A pneumatic lifting unit hangs on a cabinet panel of 1.5 mm sheet, which is too thin to hold it; this part takes the unit's screws behind the panel. From the unit's vertical centreline and the shop floor, four M8 screws arrive at 85 mm to each side, at heights of 558 and 690 mm. They pull with up to 460 N each. Two upright steel tubes are welded to the panel, with their inner sides 175 mm to each side of the centreline, and must receive the load. A rubber grommet in the panel, 70 mm to the right at 624 mm, has a bead of 35 mm diameter behind the sheet. The screws must go in from the front with nobody behind. Make 90 a year.

Since nobody can hold a nut, the threads are in the part itself. It is a steel plate 350 mm wide, 180 high and 8 thick, which fills the gap between the two tubes and is welded to them and to the panel.

Thickness follows from bending and thread. Two screws in a row pull 90 mm inside the tubes: 460 × 90 = 41,400 N·mm on half the plate's height. At the lower right screw the grommet's hole and the thread leave 58 mm of those 90, so 58 × 8² / 6 = 619 mm³ gives 67 MPa. At 5 mm it would be 171 MPa, with only four turns of thread; 8 mm gives M8 a full diameter of engagement.

A 46 mm hole leaves 5.5 mm all round the grommet's bead. The outline and holes are cut by laser, and the threads are tapped in a jig and masked when the cabinet is powder coated.

The model, in build123d:

```python
"""Backing plate."""

from build123d import *

LEFT, RIGHT, FRONT, BACK, DOWN, UP = (Vector(*v) for v in ((-1, 0, 0), (1, 0, 0), (0, -1, 0), (0, 1, 0), (0, 0, -1), (0, 0, 1)))
HIGH = (Align.CENTER, Align.CENTER, Align.MAX)
SIDES = (-1, 1)
STIFFENER_W = 20
STIFFENER_X = 185
BACKING_T, BACKING_Z, BACKING_H = 8, 540, 180
LIFT_GROMMET_X, LIFT_GROMMET_Z, LIFT_GROMMET_ROOM = 70, 624, 46
GUIDE_MOUNT_X = 85
BUSH_BLOCK_ZS = (558, 690)  # heights of the screws


def facing(point, normal, x=None):
    """The place at point whose z is normal."""
    return Location(Plane(Vector(*point), x_dir=x or (RIGHT if abs(normal.X) < 0.5 else BACK), z_dir=normal))


def block(xs, ys, zs, mode=Mode.ADD):
    with Locations((sum(xs) / 2, sum(ys) / 2, sum(zs) / 2)):
        Box(*(abs(b - a) for a, b in (xs, ys, zs)), mode=mode)


def holes(points, d, depth, face=UP):
    """Holes that start at points on the face that looks that way."""
    with Locations(*[facing(p, face) for p in points]):
        Cylinder(d / 2, depth, align=HIGH, mode=Mode.SUBTRACT)


GUIDE_MOUNTS = [(s * GUIDE_MOUNT_X, z) for z in BUSH_BLOCK_ZS for s in SIDES]

half = STIFFENER_X - STIFFENER_W / 2
with BuildPart() as plate:
    block((-half, half), (0, BACKING_T), (BACKING_Z, BACKING_Z + BACKING_H))
    holes([(x, 0, z) for x, z in GUIDE_MOUNTS], 8, BACKING_T, FRONT)  # M8
    holes([(LIFT_GROMMET_X, 0, LIFT_GROMMET_Z)], LIFT_GROMMET_ROOM, BACKING_T, FRONT)

result = plate.part
```
